A small gearmotor raises and lowers a mower's cutting unit through this part. It must move the unit 40 mm at about 3 mm/s, and hold it there with the motor off.

z = 0 is the lower face of a ball bearing, 10 mm bore, 6 wide, fixed in the frame. Thrust up to 120 N, up or down, must go into this bearing and none into the motor. The motor turns at 150 rpm and gives at most 0.13 N m. Its 4 mm shaft comes from below to z 5, with a flat (3.5 across) from z −2 up. The motor's screw heads fill the space below z −1.6. A brass nut, 9 mm long, will be threaded to suit you. It works from z 12 to 21 at the lowest and from z 52 to 61 at the highest. The housing's lid is at z 70.

Inside a sealed but sometimes damp case; 20,000 a year.

Speed and holding settle the thread. At 2.5 turns a second, 3 mm/s needs a pitch near 1.2, so M8 x 1.25. Its lead angle is 3.2°, well below the friction angle of steel on brass, so the load can't turn it. At 120 N it takes about 0.1 N m, within the motor's 0.13.

The bearing is trapped. A 12 mm collar, 1.3 thick to fit above the motor's screw heads, bears on one side. On the other a circlip sits in a 9.6 mm groove. The 10 mm journal between them is ground.

The motor's shaft slides in a socket, 4.1 mm with a flat, 7.5 deep. It stops 1.2 short of the bottom, so only torque passes.

At this volume I head the blank in 304 stainless, which forms collar and socket without cutting, then roll thread and groove. The thread starts just below the nut's lowest place, and the end at z 63 stays past its highest.

The model, in CadQuery:

```python
"""Lead screw. M8. Its bearing sits between the collar and a circlip; its socket slides on the lift motor's 4 mm shaft with a flat, and passes torque alone.
Here z = 0 is the collar's lower face, 1.3 below the bearing's lower face"""

import cadquery as cq

SCREW_LOW = 155.7
SCREW_HEAD = 165.3
SCREW_TOP = 220
THRUST_Z = 157
THRUST_TOP = 163
JOURNAL_D, CIRCLIP_GROOVE, SCREW_SOCKET, SOCKET_DEPTH = 10, (9.6, 1.1), (4.1, 3.6), 7.5
SCREW_COLLAR = 12
SCREW_BLANK = 7.2


def with_flat(d, across_flat, low, high):
    """A shaft's end, or its bore, with one flat."""
    flat = (
        cq.Workplane("XY", origin=(across_flat - 1.5 * d, 0, low - 1))
        .rect(2 * d, 2 * d)
        .extrude(high - low + 2)
    )
    return cq.Workplane("XY", origin=(0, 0, low)).circle(d / 2).extrude(high - low).intersect(flat)


head, top, collar, blank = SCREW_HEAD - SCREW_LOW, SCREW_TOP - SCREW_LOW, SCREW_COLLAR / 2, SCREW_BLANK / 2
shoulder, groove, journal = THRUST_Z - SCREW_LOW, THRUST_TOP - SCREW_LOW, JOURNAL_D / 2

screw = (
    cq.Workplane("XZ")
    .polyline([
        (0, 0), (collar - 0.3, 0), (collar, 0.3), (collar, shoulder), (journal, shoulder),
        (journal, head - 0.4), (journal - 0.4, head), (blank, head), (blank, head + 2),
        (4, head + 2), (4, top - 0.8), (3.2, top), (0, top),
    ])
    .close()
    .revolve(360, (0, 0), (0, 1))
)

circlip_groove = (
    cq.Workplane("XY", origin=(0, 0, groove))
    .circle(collar)
    .circle(CIRCLIP_GROOVE[0] / 2)
    .extrude(CIRCLIP_GROOVE[1])
)
socket = with_flat(*SCREW_SOCKET, -1, SOCKET_DEPTH)
tip_radius = (SCREW_SOCKET[0] - 1) / 2
lead_in = cq.Workplane(obj=cq.Solid.makeCone(tip_radius + 0.8, tip_radius, 0.8))

result = screw.cut(circlip_groove).cut(socket).cut(lead_in)
```
